Below the steel wheel guard of an indoor patrol robot there is a gap in which a shoe could be caught; this part closes it at the guard's slanted corner. The corner face is upright, 64 mm wide from corner to corner, with 56 mm flat between its two bends, and its lower edge is 70 mm above the floor. Two 4.1 mm holes go through it, 28 mm apart about its middle and 18 mm above that edge. Similar parts hang on the faces beyond both bends. The robot crosses thresholds of 15 mm at up to 1.9 m/s, and the part must give way to a foot and spring back. Floors are washed with detergent. Yearly need: 20.

A stiff skirt would hurt a foot or break on it, so this is 3 mm EPDM, which bends, recovers and stands up to washing water. It is a plain rectangle cut from sheet, which needs no mould.

It is 85 mm high. Hung from the guard's holes, it reaches from 105 mm down to 20 mm above the floor, so it clears a 15 mm threshold by 5 mm. The upper 35 mm lie flat on the guard, and 50 mm hang free to bend. At 58 mm wide it ends about 3 mm short of each corner, so it doesn't rub on the next flap. Its edges lap about 1 mm onto the bends, which fall away from it there by no more than 0.1 mm. Two 4.1 mm holes take 4 mm rivets; 15 mm of rubber above them keeps them from tearing out. The corners are rounded to 2 mm.

The part in build123d (millimetres):

```python
"""Corner flap, drawn lying flat: y is up, and z points out from the guard, whose face is at z = 0.

The origin is midway between the rivet holes, 88 mm above the floor.
"""

from build123d import *

UP = (0, 0, 1)
LEFT = (1, 0, 0)
CUT = Mode.SUBTRACT
RUBBER = 3
RIVET_HOLE = 4.1
FLAP_LOW = 20
FLAP_H = 85
RIVET_Z = 88
FLAP_W = {"Front flap": 96, "Corner flap": 58, "Side flap": 136}


def site(point=(0, 0, 0), z=UP, x=None):
    """A place whose z axis points along z; its x axis is level unless given."""
    z = Vector(z).normalized()
    return Plane(point, x or (LEFT if abs(z.Z) > 0.999999 else Vector(UP).cross(z)), z).location


def axis_of(place):
    return Plane(place).z_dir


def grid(width, length, z=0, way=UP):
    """The corners of a rectangle, or the ends of a line if one size is 0."""
    return [site((x, y, z), way) for x in sorted({width / 2, -width / 2}) for y in sorted({length / 2, -length / 2})]


def on(parents, places):
    return [parent * place for parent in parents for place in places]


def lift(places, height):
    return on(places, [Pos(0, 0, height)])


HERE = [Location()]


def flap_holes(name):
    return grid(FLAP_W[name] - 30, 0, RUBBER)


def rod(diameter, z0, z1, at=HERE, mode=Mode.ADD):
    with Locations(*lift(at, (z0 + z1) / 2)):
        Cylinder(diameter / 2, abs(z1 - z0), mode=mode)


def bore(diameter, z0, z1, at=HERE):
    rod(diameter, z0, z1, at, CUT)


def raised(sketch, z0, z1, at, mode):
    for place in lift(at, z0):
        extrude(place * sketch, amount=z1 - z0, dir=axis_of(place), mode=mode)


def pad(width, length, radius, z0, z1, at=HERE, mode=Mode.ADD):
    with BuildSketch() as outline:
        if 2 * radius < length:
            RectangleRounded(width, length, radius)
        else:
            SlotOverall(width, length)
    raised(outline.sketch, z0, z1, at, mode)


name = "Corner flap"

with BuildPart() as part:
    pad(FLAP_W[name], FLAP_H, 2, 0, RUBBER, [Pos(0, FLAP_LOW + FLAP_H / 2 - RIVET_Z)])
    bore(RIVET_HOLE, -RUBBER, 0, flap_holes(name))

result = part.part
```
